Last gear of a 48:1 gearbox, carrying a robot car's wheel. Heights are z from the gearbox's mounting face.

- Driven at 2:1 by a 15-tooth nylon pinion, module 0.5, 20 degrees, profile shift +0.35, 11.25 mm away, at z 14.5 to 17.35.
- Runs in a tapered bore, 4.66 mm at z 0 to 4.76 at z 5, and in a 6.35 mm bore from z 17.5 to 19.6.
- Another acetal gear turns freely on it from z 5.1 to 14.8; that bore grows from 4.76 to 4.95 mm.
- The case's floor is at z 17.5.
- The wheel stops at z 23.5. Its seat is 5.4 mm round with flats 3.7 apart, 8.3 deep. Its hub also surrounds the shaft from z 20.3 to 23.5, in a bore that narrows from 6.26 to 6.2 mm. Ribs in the seat's far 4.5 mm grip the flats, and a hand pulls the wheel off with about 90 N.
- Torque 0.04 N m running, 0.08 stalled, at up to 187 rpm. At the tyre, 32.5 mm from the axis and at z 37.4, the floor adds 3.2 N of weight, 2.5 N of push and 1.9 N sideways.
- Greased, indoors. Quantity: 8,000 a year.

Gear and shaft are one acetal moulding. That saves a joint which would have to carry the full 0.08 N m, and acetal runs well in the case's greased bores and against a nylon pinion. The gear that turns on the journal is acetal too, a pair that wears and squeaks when dry, so its bore must be greased before the case is shut.

The 2:1 ratio gives 30 teeth, 2.45 mm wide. Their profile shift of -0.35 matches the pinion's +0.35, so the centre distance stays 11.25 mm. At stall the tooth force is 80 / 7.5 = 10.7 N, so the roots have a 0.2 mm radius.

The long journal is 4.8 mm under the wheel and tapers 0.55 degrees a side. It leaves the mould easily and keeps an even 0.15 mm of play in both bores around it. Above the gear, a 6.2 mm collar forms the outer bearing and the wheel's stop. The flatted end is 7.8 mm long.

Holes of 1.8 mm run 15 mm in from each end to avoid a thick core that would sink, and leave a thin web between them. Taking only a 3.7 mm round with that hole, the flats see 80 / 9.4 = 8.5 MPa in torsion and, from the tyre's loads, 112 / 4.7 = 24 MPa in bending, which acetal stands. Pulling the wheel off puts 90 / 8.2 = 11 MPa of tension on the same section, which it stands too.

The model, in CadQuery:

```python
"""Output gear."""

from math import acos, cos, hypot, pi, radians, sin, tan
import cadquery as cq

PIN_DRAFT = 0.55
BOX_T = 18.8
BOX_WALL = 1.3
SEAT_Z = 5
END_PLAY = 0.1
MODULE, PRESSURE, BACKLASH = 0.5, radians(20), 0.06
LARGE = {"second": 36, "third": 30, "output": 30}
SHIFT = {9: 0.5, 36: -0.5, 15: 0.35, 30: -0.35}
ADDENDUM, DEDENDUM = 1.25, {9: 1.4, 36: 1.4, 15: 1.4, 30: 1.2}  # modules; long teeth stay in mesh when the bores' play is taken up
ROOT_FILLET = 0.4 * MODULE  # on all but the lightly loaded 9-tooth pinions
ADDENDUM_MOST = 1.3  # keeps a land on the tips of the pinions
GEAR_TOP = BOX_T - BOX_WALL - 0.15  # this gear and its pinion end here, 0.15 under the case's floor
SECOND_Z = (SEAT_Z + END_PLAY, 8, 10.4, 14.8)  # hub, wheel, pinion, end
OUTPUT_Z = (0.5, SECOND_Z[-1] + END_PLAY, GEAR_TOP, 23.5, 31.3)  # journal, wheel, collar, flats, end
JOURNAL_D = 4.8
COLLAR_D = 6.2
SHAFT_D = 5.4
SHAFT_FLATS = 3.7
SHAFT_CORE = (1.8, 15)


def polar(r, angle):
    return r * cos(angle), r * sin(angle)


def post(d, z0, z1, draft):
    """A round post from z0 to z1, d across at z0."""
    height = abs(z1 - z0)
    way = 1 if z1 > z0 else -1
    end_radius = d / 2 - height * tan(radians(draft))
    return cq.Workplane(obj=cq.Solid.makeCone(d / 2, end_radius, height, cq.Vector(0, 0, z0), cq.Vector(0, 0, way)))


def flatted(d, flats, z0, z1):
    """A round shaft with two flats, which face y."""
    plane = cq.Workplane("XY", origin=(0, 0, z0))
    return plane.circle(d / 2).extrude(z1 - z0).intersect(
        cq.Workplane("XY", origin=(0, 0, z0)).rect(2 * d, flats).extrude(z1 - z0)
    )


def gear_radii(teeth):
    """Root, base and tip radius."""
    pitch = MODULE * teeth / 2
    return pitch - (DEDENDUM[teeth] - SHIFT[teeth]) * MODULE, pitch * cos(PRESSURE), pitch + min(ADDENDUM + SHIFT[teeth], ADDENDUM_MOST) * MODULE


def half_tooth(teeth, r):
    """Half the angle that an involute tooth covers at the radius r."""
    at_r = acos(min(gear_radii(teeth)[1] / r, 1))
    thickness = MODULE * (pi / 2 + 2 * SHIFT[teeth] * tan(PRESSURE)) - BACKLASH
    return thickness / (MODULE * teeth) + tan(PRESSURE) - PRESSURE - tan(at_r) + at_r


def gear(teeth, z0, z1):
    """A spur gear with a tooth on +x."""
    root, base, tip = gear_radii(teeth)
    middle = (base + tip) / 2
    foot, waist, land = [half_tooth(teeth, r) for r in (base, middle, tip)]
    pitch = 2 * pi / teeth
    outline = cq.Workplane("XY", origin=(0, 0, z0)).moveTo(*polar(base, -foot))
    for k in range(teeth):
        at = k * pitch
        outline = (
            outline.threePointArc(polar(middle, at - waist), polar(tip, at - land))
            .lineTo(*polar(tip, at + land))
            .threePointArc(polar(middle, at + waist), polar(base, at + foot))
            .lineTo(*polar(root, at + foot))
            .lineTo(*polar(root, at + pitch - foot))
        )
        if k < teeth - 1:
            outline = outline.lineTo(*polar(base, at + pitch - foot))
    return (
        outline.close()
        .extrude(z1 - z0)
        .edges("|Z")
        .filter(lambda e: hypot(e.Center().x, e.Center().y) < (root + base) / 2)
        .fillet(ROOT_FILLET)
    )


def make_output_gear():
    output = (
        post(JOURNAL_D, OUTPUT_Z[1], OUTPUT_Z[0], PIN_DRAFT)
        .union(gear(LARGE["output"], *OUTPUT_Z[1:3]))
        .union(post(COLLAR_D, *OUTPUT_Z[2:4], PIN_DRAFT))
        .union(flatted(SHAFT_D, SHAFT_FLATS, *OUTPUT_Z[3:5]))  # TT wheel seat, 5.4 with flats 3.7 apart
        .faces("<Z or >Z")
        .edges()
        .chamfer(0.3)
    )
    for end, way in ((OUTPUT_Z[0], 1), (OUTPUT_Z[4], -1)):  # cored from both ends
        output = output.cut(post(SHAFT_CORE[0], end, end + way * SHAFT_CORE[1], PIN_DRAFT))
    return output


result = make_output_gear()
```
